- Purpose: gives a removable cross beam, which carries a robot's two powered legs, a seat on the bed's frame. One pad each side.
- Datum: the mid-plane of the frame's side plate, at hip height.
- The side plate is 8 mm steel. Its front edge is upright, runs from 115 mm below to 137 mm above, and stands 10 mm behind the beam's rear face.
- The beam is 20 mm aluminium, 224 mm high. Its M8 x 30 screws come from the front, 11 mm inboard, at -52, 0 and +52 mm.
- Load from one leg: up to 350 N m about the hip's crosswise axis, and 660 N vertically, 295 mm ahead of the beam's rear face.
- The two seats must stay in line after the frame is finished.
- Needed: 120 a year.

The side plate's edge is only 8 mm wide, too narrow for an M8 thread, and the screws stand beside it anyway. So I weld a flat bar across the edge and tap the bar.

The leg gives 350 N m plus 660 N x 0.295 m = 195 N m. If the two outer screws, 104 mm apart, took all of it, the one in tension would see 5.2 kN, about a quarter of what a class 8.8 M8 can hold. The 10 mm between edge and beam fixes the bar's finished thickness, and gives eight turns of thread.

The bar is 40 mm wide and centred on the edge, with 5 mm of steel left beside the threads. At 210 mm it backs nearly the full height of the beam and still ends inside the side plate's straight edge. It is sawn from 12 mm S355 flat and tapped after welding, so the heat can't shift the threads.

The welds can pull the faces of the two seats askew by some tenths of a millimetre, and a 10 mm flat would leave nothing to mill off. The 12 mm flat leaves 2 mm: both seats are milled in one set-up after welding, down to 10 mm, and then tapped, so they lie in one plane. The model below shows the bar as milled.

The model, in CadQuery:

```python
"""Beam pad, drawn lying down. The origin is on the side plate's front edge, at its mid-plane and at hip height; x points outboard, y runs along the edge, and z points forward to the beam."""

import cadquery as cq

LUG_T = 10  # as milled: the pad is welded on as 12 mm flat, then both pads are milled in one set-up and tapped
BEAM_BOLTS_DZ = (-52, 0, 52)

pad = (
    cq.Workplane("XY")
    .box(40, 210, LUG_T, centered=(True, True, False))
    .faces(">Z")
    .workplane(origin=(0, 0, LUG_T))
    .pushPoints([(-11, dz) for dz in BEAM_BOLTS_DZ])
    .hole(8)
)

result = pad
```
